Under each wing of our survey drone a speed controller hangs behind the motor. Design the cover that closes the nacelle below it. Measure from the motor's axis, with y aft from the wing's leading edge.

- The wing above ends in a flat face level with the axis. Its half width is 46 mm at y = 4, 48 at 30, 46 at 70, 39 at 110, 27 at 150 and 10 at 185. Along its outboard edge the wing's skin hangs up to 0.9 mm lower, from y = 21 to 72.
- Ahead, a fixed mouth piece ends at y = 4. It is 46 mm deep there, with a round 60 mm bore that is free back from y = −4.
- The controller is 28 mm wide and 11 deep, from y = 36 to 88. Its rear leads loop back to y = 145 and hang 17 mm down; three motor leads run forward through the bore, up to 25 mm below the axis.
- A 10 × 3 mm magnet lies flush in the wing's face at y = 162.

Cooling air comes in through the mouth and must get out. Crews open the cover by hand, outdoors. The axis is 141 mm above the ground; keep 80 mm clear. We need 4,000 a year.

The cover carries only air loads and should weigh little, so it is steam-moulded in EPO bead foam with 4 mm walls. The tool parts at the rim, and the whole hollow opens that way.

Outside, it follows the wing's outline and is 48 mm deep at most, which leaves 93 mm to the ground. A flat rim would run up to 0.9 mm into the wing's skin on the outboard side, and the cover would not close fully. The rim is therefore lowered by 1.2 mm from y = 18 to 75, which clears the skin by 0.3 mm; it is lowered on both sides, so that the same cover fits either wing. Inboard this leaves a gap of 1.2 mm, which would let cooling air out beside the controller. The wing's designer is asked for a strip of soft foam tape to close it, 2 mm thick, 4 mm wide and 57 mm long, on the wing's face over the lowered rim inboard. To come off without tools it has a half-round tongue in front and a magnet behind. The tongue reaches 5.7 mm into the mouth's 60 mm bore; it is 59 mm across at its tip, so it slips in easily. The tail is left solid behind y = 152 and takes a 10 × 3 mm magnet at y = 162, opposite the wing's.

The air outlet, about 24 × 22 mm, is centred at y = 128. That is behind the controller, so nearly all the air has to pass its whole length first; a little escapes through the slit of 0.3 to 1.2 mm over the lowered rim outboard.

The part in build123d (millimetres):

```python
"""Nacelle shell. The hatch under the speed controller and its plugs; it lets the cooling air out."""

import math
from build123d import *

GLUE = 0.1  # bond line
SEAM = 0.3  # gap round hatches and covers
DRAFT = 1
FOAM_DRAFT = 3
MAGNETS, MAGNET_H = {"front": (-221, 15), "rear": (297, 10)}, 3  # y and diameter of the magnets on the fuselage's hatches, and the thickness of all; this cover's magnet has the rear diameter
NACELLE = [(-37, 35, 35, 35), (-34, 38, 38, 38), (-22, 42, 42, 42), (0, 46, 45, 46), (30, 48, 47, 48), (70, 46, 46, 46),
           (110, 39, 41, 39), (150, 27, 31, 26), (185, 10, 13, 8)]
NACELLE_BORE, NACELLE_FULLNESS = 60, 2.2
LIP_END, SHELL_TONGUE, NACELLE_WALL, NACELLE_ROOM, NACELLE_MAGNET_Y = 4, 6, 4, (8, 152), 162
OUTLET_Y, OUTLET_L, OUTLET_W = 128, 20, 22
RIM_RELIEF, RIM_DROP = (18, 75), 1.2  # y from, to: here the rim is lowered to clear the wing's skin outboard, on both sides to fit either wing
X = Vector(1, 0, 0)
Z = Vector(0, 0, 1)


def faired(rows, count, crowd=1.0):
    """Rows on curves through the given ones that never overshoot them; crowd > 1 sets them closer at the start."""
    steps = [math.hypot(b[0] - a[0], max(abs(q - p) for p, q in zip(a[1:], b[1:]))) for a, b in zip(rows, rows[1:])]
    rates = [[(q - p) / h for p, q in zip(a, b)] for a, b, h in zip(rows, rows[1:], steps)]
    slopes = [rates[0], *([2 * p * q / (p + q) if p * q > 0 else 0 for p, q in zip(a, b)] for a, b in zip(rates, rates[1:])), rates[-1]]
    out = []
    for i in range(count):
        run, k = sum(steps) * (i / (count - 1)) ** crowd, 0
        while k < len(steps) - 1 and run > steps[k]:
            run, k = run - steps[k], k + 1
        t, h = run / steps[k], steps[k]
        out.append([(1 + 2 * t) * (1 - t) ** 2 * a + t * (1 - t) ** 2 * h * p + t * t * (3 - 2 * t) * b + t * t * (t - 1) * h * q
                    for a, b, p, q in zip(rows[k], rows[k + 1], slopes[k], slopes[k + 1])])
    return out


def spline(points):
    return Edge.make_spline(points, parameters=list(range(len(points))))


def closed(edge):
    return Wire([edge, Edge.make_line(edge @ 1, edge @ 0)])


def arch(origin, out, side, reach, ends, fullness=(2, 2)):
    """Half a superellipse that stands out from a parting line, with draft at both feet."""
    points = []
    for k in range(-8, 9):
        cos, sin, n = math.cos(k * math.pi / 16), math.sin(k * math.pi / 16), fullness[k > 0]
        r = (abs(cos) ** n + abs(sin) ** n) ** (-1 / n)
        rise = reach * r * cos
        points.append(origin + out * rise + side * (sin * (ends[k > 0] * r - rise * math.tan(math.radians(DRAFT)))))
    return spline(points)


def inside_rows(rows, wall, ways):
    """Rows that lie one wall inside the given ones; ways says how each size after the first moves."""
    return [(row[0], *(size + sign * wall * math.hypot(1, (b - a) / (after[0] - before[0])) for size, a, b, sign in zip(row[1:], before[1:], after[1:], ways)))
            for before, row, after in zip(rows, rows[1:], rows[2:])]


def block(x0, x1, y0, y1, z0, z1):
    return Solid.make_box(x1 - x0, y1 - y0, z1 - z0, Plane((x0, y0, z0)))


def pad(x, y, width, length, radius, z0, z1, draft=0.0):
    """A rounded block that has its size at z0 and widens by the draft towards z1."""
    grow = abs(z1 - z0) * math.tan(math.radians(draft))
    with BuildPart() as part:
        for z, more in ((z0, 0), (z1, grow)):
            with BuildSketch(Plane((x, y, z))):
                RectangleRounded(width + 2 * more, length + 2 * more, radius + more) if radius else Rectangle(width + 2 * more, length + 2 * more)
        loft(ruled=True)
    return part.part.solid()


def along(a, b):
    return Plane(Vector(a), z_dir=Vector(b) - Vector(a))


def peg(a, b, d, draft=0.0):
    """A round bar from a to b that widens by the draft on its way."""
    length = (Vector(b) - Vector(a)).length
    if draft:
        return Solid.make_cone(d / 2, d / 2 + length * math.tan(math.radians(draft)), length, along(a, b))
    return Solid.make_cylinder(d / 2, length, along(a, b))


def cut_away(bodies):
    for body in bodies:
        add(body, mode=Mode.SUBTRACT, clean=False)


NACELLE_ROWS = faired(NACELLE, 14, 1.6)


def nacelle_loft(up, x=0, z=0, rows=NACELLE_ROWS):
    return Solid.make_loft([closed(arch(Vector(x, y, z), Z * up, X, above if up > 0 else below, (half, half), (NACELLE_FULLNESS,) * 2)) for y, half, above, below in rows])


def nacelle_room(up, y0, y1, x=0, z=0):
    """The inside of a nacelle's upper or lower half, open at the motor's axis."""
    rows = [(y, half, above + 1, below + 1) for y, half, above, below in inside_rows(NACELLE_ROWS, NACELLE_WALL, (-1, -1, -1))[2:]]
    return nacelle_loft(up, x, z - up, rows) & block(x - 60, x + 60, y0, y1, z - 60, z + 60)


def nacelle_magnet_seat(x, z, up):
    return peg((x, NACELLE_MAGNET_Y, z + up * MAGNET_H), (x, NACELLE_MAGNET_Y, z - up), MAGNETS["rear"][1] + GLUE, FOAM_DRAFT)


def shell_skin():
    front = LIP_END + SEAM
    with BuildPart() as skin:
        add(nacelle_loft(-1) & block(-60, 60, front, 200, -60, 1))
        add(peg((0, front - SHELL_TONGUE, 0), (0, front + 1, 0), NACELLE_BORE - 1, FOAM_DRAFT) & block(-60, 60, -60, 60, -60, 0), clean=False)
    return skin.part


def shell_hollows():
    bore = peg((0, LIP_END - SHELL_TONGUE - 1, 0), (0, NACELLE_ROOM[0] + 1, 0), NACELLE_BORE - 2 * NACELLE_WALL) & block(-60, 60, -60, 60, -60, 1)
    relief = pad(0, sum(RIM_RELIEF) / 2, 120, RIM_RELIEF[1] - RIM_RELIEF[0], 0, -RIM_DROP, 1, FOAM_DRAFT)
    return [bore, nacelle_room(-1, *NACELLE_ROOM), pad(0, OUTLET_Y, OUTLET_W, OUTLET_L, 5, -50, -8, FOAM_DRAFT), nacelle_magnet_seat(0, 0, -1), relief]


with BuildPart() as shell:
    add(shell_skin(), clean=False)
    cut_away(shell_hollows())

result = shell.part
```
